Design the bottom deck of a 50 kg indoor robot; two a year. Datum: middle of the base, x sideways, y rearward, mm.

- Six posts and two upright drive plates stand on it, 36 above the floor, held by M5 screws from below. Posts: (±166.5, -148), (±157.7, -175.6), (±89.6, -198.8). Drive plates: (±122.8, 42 and 146).
- M6 screws from above hold the castor's bridge at (±70, -180 and -150). M5 screws from above hold a tray with 12 kg of batteries at (±107, -88 and -28).
- Two skids hang below at (±100, 152), M5.
- Keep clear of the wheels (160 diameter, 32 wide, centred at x ±151, y 80, 80 up) and of the castor's sweep, radius 53 about (0, -195).
- Covers stand at x ±174.5 and y 164.5, and in front along the lines from (±175, -176) to (±52, -221).
- Worst load: the castor pushes up with 430 N at y -176.
- Dry floors.

The plate ties castor, batteries and drives together, so it is checked in bending between castor and drive plates. At the front drive screws the moment is 430 N x 218 mm = 94 N m. The plate is 264 mm wide there, less two 5.5 mm holes; at 6.35 mm thick it sees about 55 MPa, against some 276 MPa yield for 6061-T6. That counts no help from the posts.

The threads set the thickness: it gives six turns of M6 and nearly eight of M5. Bridge, tray and skids therefore screw straight into tapped holes, without nuts under the robot. Posts and drive plates get clearance holes.

Laser cutting suits this outline, with drilling and tapping after. Behind y 6 the plate narrows to 132 mm each side, which leaves 3 mm beside the wheels and 7 mm ahead of them. A round-cornered bay, 112 mm wide and open to the front, lets the castor swivel. The edges stay half a millimetre inside the side covers.

CAD program (FreeCAD, mm):

```python
"""Floor plate. x and y are the brief's; z = 0 is the plate's underside, 29.65 above the floor."""

import math
import FreeCAD as App
import Part
from FreeCAD import Vector

THIN = 1.52
THICK = 6.35
SLAB = 9.53
CLEAR = {2: 2.4, 3: 3.4, 4: 4.5, 5: 5.5, 6: 6.6}
POST_D = 15.875
HALF, REAR = 176, 166
SKIRT_FRONT = -179
FACET_ANGLE, FACET_W, FACET_SCREWS = 20, 131, (16, 104)  # each slanting front cover (facet): its angle, its width, and its screws from the outer edge
FACET_POSTS = (FACET_SCREWS[0], 88)  # the posts behind it, from the same edge
SIDE_POST_Y = -148
WHEEL_D = 160
WHEEL_W = 32
TRACK = 302
AXLE_Y = 80
DRIVE_X = 118
DRIVE_SCREW_Y = (42, 146)
SKIDS = [(s * 100, 152) for s in (1, -1)]
CASTOR_ROOM = 56
FRONT_CASTOR_Y = -195
BRIDGE_SCREWS = [(s * 70, y) for s in (1, -1) for y in (-180, -150)]
BATTERY_Y = -58
TRAY_SCREWS = [(s * 107, BATTERY_Y + v) for s in (1, -1) for v in (-30, 30)]
SIDES = (1, -1)


def polar(r, angle):
    return r * math.cos(math.radians(angle)), r * math.sin(math.radians(angle))


def mirrored(half):
    """The corners of one side, followed by those of the other."""
    return [*half, *[(-p[0], *p[1:]) for p in reversed(half) if p[0]]]


def outline(points):
    """A face of lines and arcs through corners (x, y, radius)."""
    spots = [Vector(x, y, 0) for x, y, r in points]
    arcs = []
    for k, (x, y, r) in enumerate(points):
        p = spots[k]
        a = (p - spots[k - 1]).normalize()
        b = (spots[(k + 1) % len(spots)] - p).normalize()
        turn = a.getAngle(b)
        reach = r * math.tan(turn / 2)
        middle = p + (b - a).normalize() * (r / math.cos(turn / 2) - r)
        arcs.append((p - a * reach, middle, p + b * reach))
    edges = []
    for u, v in zip(arcs, arcs[1:] + arcs[:1]):
        edges.append(Part.Arc(*u).toShape())
        edges.append(Part.LineSegment(u[2], v[0]).toShape())
    return Part.Face(Part.Wire(edges))


def flat(face, t, holes):
    """A plate with cut holes (x, y, d)."""
    plate = face.extrude(Vector(0, 0, t))
    return plate.cut([Part.makeCylinder(d / 2, t, Vector(x, y, 0)) for x, y, d in holes])


def cleared(spots, m):
    return [(x, y, CLEAR[m]) for x, y in spots]


def plate_taps(spots, m):
    """Tapped holes through the plate. A thread is drawn at its major diameter."""
    return [(x, y, m) for x, y in spots]


def on_facet(s, along, behind, z=0):
    """A point along a front facet from its outer edge, and behind its face."""
    c, n = polar(1, FACET_ANGLE)
    return Vector(s * (HALF - along * c - behind * n), SKIRT_FRONT - along * n + behind * c, z)


def lower_posts():
    """Each post's foot, behind one sheet of the covers or two."""
    sides = [Vector(s * (HALF - THIN - POST_D / 2), SIDE_POST_Y, 0) for s in SIDES]
    return sides + [on_facet(s, along, THIN * k + POST_D / 2) for s in SIDES for k, along in enumerate(FACET_POSTS, 1)]


LOWER_POSTS = [(p.x, p.y) for p in lower_posts()]
DRIVE_SCREWS = [(s * (DRIVE_X + SLAB / 2), y) for s in SIDES for y in DRIVE_SCREW_Y]


def floor_plate_holes():
    return plate_taps(BRIDGE_SCREWS, 6) + plate_taps(TRAY_SCREWS + SKIDS, 5)


edge, bay, bay_front = HALF - 2, TRACK / 2 - WHEEL_W / 2 - 3, AXLE_Y - WHEEL_D / 2 + 6
outer, inner = on_facet(1, 1.5, 3.4), on_facet(1, FACET_W - 4.6, 3.4)
side = [(CASTOR_ROOM, FRONT_CASTOR_Y + CASTOR_ROOM, CASTOR_ROOM - 1), (CASTOR_ROOM, inner.y, 2), (edge, outer.y, 3), (edge, bay_front, 3), (bay, bay_front, 8),
        (bay, REAR - 3, 5)]

result = flat(outline(mirrored(side)), THICK, cleared(LOWER_POSTS + DRIVE_SCREWS, 5) + floor_plate_holes())
Part.show(result)
```
